Design the round cover that holds a servo motor's front bearing in its bracket. From the motor's mounting face, rearward positive, the 85 mm outer ring starts at 11 mm and must be clamped without play. The bracket has a recess of 110.6 mm with its floor at 7.3 mm, and four M5 threads on a 96 circle. A shaft of 44.9 mm turns in the middle; its shoulder stands at -3 mm, and a wide pulley hub that seats there must run clear of the cover. A circlip on the shaft sweeps 56 mm from 9.2 mm back to the bearing. The shaft can push forward with 610 N. 6,000 a year are needed.

The cover has to press on the bearing and nowhere else. Its spigot, 84.93 mm in diameter, reaches the outer ring at 11 mm, while the rim's back stops at 7 mm and stays 0.3 mm off the recess floor. The screws' whole force therefore goes into the ring.

I die-cast it in A380 and turn only the back and the 47 mm bore. The front lies at -2 mm, 1 mm behind the shaft's shoulder, so the pulley hub runs free. Counterbores 5.5 mm deep sink the M5 heads. Inside the spigot a 78 mm hollow clears the circlip by more than 1 mm in front.

The rim is 9 mm thick. Eight arc pockets, 5 mm deep, bring it down to 4 mm between the screws, which saves metal but doesn't make the casting's walls even: between 62 and 75 mm in diameter the metal stays 7.5 mm thick, next to a floor of 2.5 mm. Shrinkage pores may form there, so the first castings should be sawn through at that ring and looked at. The middle of the front is stepped to 75 and 62 mm.

The part in build123d (millimetres):

```python
"""Bearing cover. z = 0 is its front, which lies at -2 from the motor's mounting face; z runs rearward."""

import math
from build123d import *

SPIGOT_PLAY = 0.07
LEAD = 0.5  # lead-in chamfers
STOCK = 0.5  # on the machined faces of die castings
DRAFT = 1.5
CORE_DRAFT = 3
CLEAR = {2: 2.2, 2.5: 2.9, 3: 3.4, 4: 4.5, 5: 5.5, 8: 9}
FRONT_BEARING = (45, 85, 19, 57.6)  # 6209
FRONT_BEARING_AT = 11
ABUTMENT_BORE = 78
COVER_AT = -2
COVER_D = 109.5
COVER_T = 9
COVER_SCREW_CIRCLE, COVER_SINK_D, COVER_SINK_H = 96, 9.6, 5.5
POCKET_IN, POCKET_OUT, POCKET_DEEP, POCKET_FROM, POCKET_TO = 83, 104, 5, 3, 36
COVER_STEP_D, COVER_STEP_H, SEAL_SEAT_D, SEAL_SEAT_H, COVER_BORE, COVER_FLOOR = 75, 2.5, 62, 7.5, 47, 2.5


def polar(r, angle):
    return (r * math.cos(math.radians(angle)), r * math.sin(math.radians(angle)))


def circle_of(d, count, start):
    return [polar(d / 2, start + 360 * k / count) for k in range(count)]


def lean(length, angle):
    return length * math.tan(math.radians(angle))


COVER_HOLES = circle_of(COVER_SCREW_CIRCLE, 4, 45)


def section(points, rounds=()):
    """A half section of (radius, z) corners, to be revolved about z; rounds: (corner, radius)."""
    with BuildSketch(Plane.XZ) as half:
        with BuildLine():
            Polyline(*points, close=True)
        make_face()
        for corner, radius in rounds:
            fillet(half.vertices().sort_by_distance((*corner, 0))[0], radius)
    return half.sketch


COVER_L = FRONT_BEARING_AT - COVER_AT


def bearing_cover_casting():
    back, end, spigot, floor = COVER_T + STOCK, COVER_L + STOCK, FRONT_BEARING[1] / 2 + STOCK, SEAL_SEAT_H + COVER_FLOOR
    outline = [(COVER_STEP_D / 2 + 0.3, 0), (COVER_D / 2 - lean(back, DRAFT), 0), (COVER_D / 2, back), (spigot + 0.2, back), (spigot, end), (ABUTMENT_BORE / 2, end), (ABUTMENT_BORE / 2 - 0.4, floor), (COVER_BORE / 2 - STOCK - 0.2, floor), (COVER_BORE / 2 - STOCK, SEAL_SEAT_H), (SEAL_SEAT_D / 2 - 0.4, SEAL_SEAT_H), (SEAL_SEAT_D / 2, COVER_STEP_H), (COVER_STEP_D / 2, COVER_STEP_H)]
    with BuildPart() as casting:
        revolve(section(outline, [(outline[k], 0.8) for k in (0, 1, 3, 6, 9, 10, 11)]), Axis.Z)
        with BuildSketch() as pockets:
            for quarter in range(0, 360, 90):
                for start, stop in ((POCKET_FROM, POCKET_TO), (-POCKET_TO, -POCKET_FROM)):
                    with BuildLine():
                        Polyline(polar(COVER_BORE / 2, quarter + start), polar(COVER_D, quarter + start), polar(COVER_D, quarter + stop), polar(COVER_BORE / 2, quarter + stop), close=True)
                    make_face()
            Circle(POCKET_OUT / 2, mode=Mode.INTERSECT)
            Circle(POCKET_IN / 2, mode=Mode.SUBTRACT)
            fillet(pockets.vertices(), 2)
        extrude(pockets.sketch, POCKET_DEEP, dir=(0, 0, 1), taper=5, mode=Mode.SUBTRACT)
        with BuildSketch():
            with Locations(*COVER_HOLES):
                Circle(COVER_SINK_D / 2 + lean(COVER_SINK_H, CORE_DRAFT))
        extrude(amount=COVER_SINK_H, taper=CORE_DRAFT, mode=Mode.SUBTRACT)
        fillet([e for e in casting.edges() if min(abs(e.center().Z - z) for z in (POCKET_DEEP, COVER_SINK_H)) < 0.01 and e.bounding_box().size.Z < 0.01], 0.5)
    return casting.part


COVER_SPIGOT_R = (FRONT_BEARING[1] - SPIGOT_PLAY) / 2
COVER_BACK = [(COVER_D / 2 + 1, COVER_T), (COVER_SPIGOT_R, COVER_T), (COVER_SPIGOT_R, COVER_L - LEAD), (COVER_SPIGOT_R - LEAD, COVER_L)]

with BuildPart() as cover:
    add(bearing_cover_casting())
    revolve(section([(COVER_BORE / 2, -1), (COVER_D / 2 + 1, -1), *COVER_BACK, (COVER_BORE / 2, COVER_L)]), Axis.Z, mode=Mode.INTERSECT)
    with Locations(*COVER_HOLES):
        Hole(CLEAR[5] / 2)

result = cover.part
```
